A small steel hatch closes the underside of a cast pedestal on an outdoor machine. This part keeps splash water out of the wiring space behind it.

- Hatch outline, from the pedestal's axis: a half circle of radius 45.7 mm toward -x, then straight sides at y = ±45.7 to a flat end at x = 50.2, with 3.7 mm corners.
- The pedestal offers a ledge about 2.5 mm wide inside that outline, with wider pads round the screws.
- Four M3 screws at (36, ±40) and (-28, ±28). Round each stands a collar, 5.2 mm across, on which the hatch lands.
- The collars hold hatch and ledge 2 mm apart.
- The hatch is only 1.5 mm thick, so the closing force must be low.
- It is opened for service; -15 to +50 °C.
- 2,000 a year.

The thin hatch would bow between its screws over solid rubber, so I choose soft closed-cell sponge. Sheet 3 mm thick closes to the 2 mm gap, a squeeze of one third, and the collars stop the screws from crushing it further.

The outside follows the hatch. The ledge alone would need only a narrow strip, but the screws stand further in. I therefore set the inner edge 14 mm inside the neck's outer wall, at a radius of 34 mm on the round side. That makes a band 11.7 mm wide, with about 3 mm of sponge or more round every hole.

The four 5.2 mm holes fit over the collars, which also locate the gasket while the hatch is offered up. The piece is flat and has one thickness, so a steel-rule die cuts outline, opening and holes in one stroke.

The part in CadQuery (millimetres):

```python
"""Hatch gasket."""

import cadquery as cq

FOAM_T = 3
NECK_R = 48
NECK_FLAT = 52.5
HATCH_IN = 2.3
HATCH_COLLAR = 5.2
HATCH_SCREWS = [(36, -40), (36, 40), (-28, 28), (-28, -28)]


def neck_outline(inset):
    """The neck is round, with a square side toward +x for the gland."""
    r, flat = NECK_R - inset, NECK_FLAT - inset
    radius = max(6 - inset, 2)
    return (
        cq.Workplane("XY")
        .moveTo(0, r)
        .threePointArc((-r, 0), (0, -r))
        .lineTo(flat - radius, -r)
        .tangentArcPoint((flat, -r + radius), relative=False)
        .lineTo(flat, r - radius)
        .tangentArcPoint((flat - radius, r), relative=False)
        .close()
    )


def hatch_gasket(thickness):
    screws = cq.Workplane("XY").pushPoints(HATCH_SCREWS).circle(HATCH_COLLAR / 2)
    return (
        neck_outline(HATCH_IN)
        .extrude(thickness)
        .cut(neck_outline(14).extrude(thickness))
        .cut(screws.extrude(thickness))
    )


result = hatch_gasket(FOAM_T)
```
